- Carries three small sensor brackets along the side of a 300 mm steel rail, each free to slide and lock anywhere from x = 25 to 259.
- Datum: x from the rail's motor end, z from the bench, depth from the rail's side wall.
- Wall: two M2.5 threads at x = 50 and 250, z = 15, 3.3 deep. Below z = 8 the wall steps out by 0.5.
- Brackets: each clamps with two M2.5 screws, 9 apart, into a steel nut plate of 15 x 6 x 2.66. The plates must pass the fixing screws.
- A carriage passes overhead at z = 23.
- The load is about 17 g for each bracket with its sensor, 50 g in all, plus the pull of a sensor plug.
- Sold in small lots to labs, 1,200 a year in all.

A constant section with a captive slot is what extrusion does best, so this is a sawn length of aluminium profile. Milling the undercut slot would cost more for each piece.

The section is 8.8 high and 5.3 deep. Its slot is 6.5 high for the 6 mm nut plates, which therefore can't turn. It is 3.1 deep for their 2.66, and the 3 mm opening passes the M2.5 screws. The lips are 0.8 thick and the back is 1.4.

Two holes, 200 apart, take the fixing screws. Each is countersunk in the back, so the heads lie flush and the plates slide over them. The lips are drilled out to 5.2 there to let head and driver in.

A length of 296 reaches past both outer bracket positions and stays 2 mm inside each end of the rail.

The part in build123d (millimetres):

```python
"""Sensor rail. x = 0 is its middle, 150 from the steel rail's motor end; y = 0 is its back, on the rail's side wall; z = 0 is its middle, 15 above the bench."""

import functools
from build123d import *

CLEARANCE = {2.5: 2.9, 3: 3.4, 4: 4.5, 5: 5.5}
mouth = 0.4  # chamfer at a hole's mouth where no other is given
CSK_HEAD = {2.5: 4.7, 3: 5.5}  # ISO 7046
csk_rim = 0.2
rail_length = 300
side_hole_pitch = 200
side_hole_x = [(rail_length + s * side_hole_pitch) / 2 for s in (-1, 1)]
strip_length, strip_thickness, strip_height = 296, 5.3, 8.8
strip_back, strip_lip, strip_slot, strip_opening = 1.4, 0.8, 6.5, 3  # T-slot
strip_access_d = 5.2
strip_csk_d = CSK_HEAD[2.5] + 2 * csk_rim  # the heads lie flush, so that the nut plates pass
ABOVE = (Align.CENTER, Align.CENTER, Align.MIN)


def mirrored(points):
    """A whole outline from its right half."""
    return points + [(-u, v) for u, v in reversed(points) if u]


def facing(normal, places):
    """Planes for holes in a face with this outward normal."""
    return [Plane(origin=p, z_dir=normal) for p in places]


def turned(profile):
    """A solid of revolution about z from points (r, z)."""
    with BuildPart() as part:
        with BuildSketch(Plane.XZ):
            Polygon(*profile, align=None)
        revolve(axis=Axis.Z)
    return part.part


def bored_hole(d, depth, lead_in=mouth):
    """Cutter for a plain hole with a chamfered mouth under z = 0."""
    return turned([(0, 0), (d / 2 + lead_in, 0), (d / 2, -lead_in), (d / 2, -depth), (0, -depth)])


strip_outline = [(v, u) for u, v in mirrored([
    (strip_height / 2, 0), (strip_height / 2, strip_thickness), (strip_opening / 2, strip_thickness),
    (strip_opening / 2, strip_thickness - strip_lip), (strip_slot / 2, strip_thickness - strip_lip), (strip_slot / 2, strip_back)])]


@functools.cache
def make_sensor_rail():
    with BuildPart() as strip:
        with BuildSketch(Plane.YZ):
            Polygon(*strip_outline, align=None)
        extrude(amount=strip_length / 2, both=True)
        with Locations(*facing((0, 1, 0), [(x - rail_length / 2, strip_back, 0) for x in side_hole_x])):
            Cylinder(strip_access_d / 2, strip_thickness, align=ABOVE, mode=Mode.SUBTRACT)
            add(bored_hole(CLEARANCE[2.5], strip_back, (strip_csk_d - CLEARANCE[2.5]) / 2), mode=Mode.SUBTRACT)
    return strip.part


result = make_sensor_rail()
```
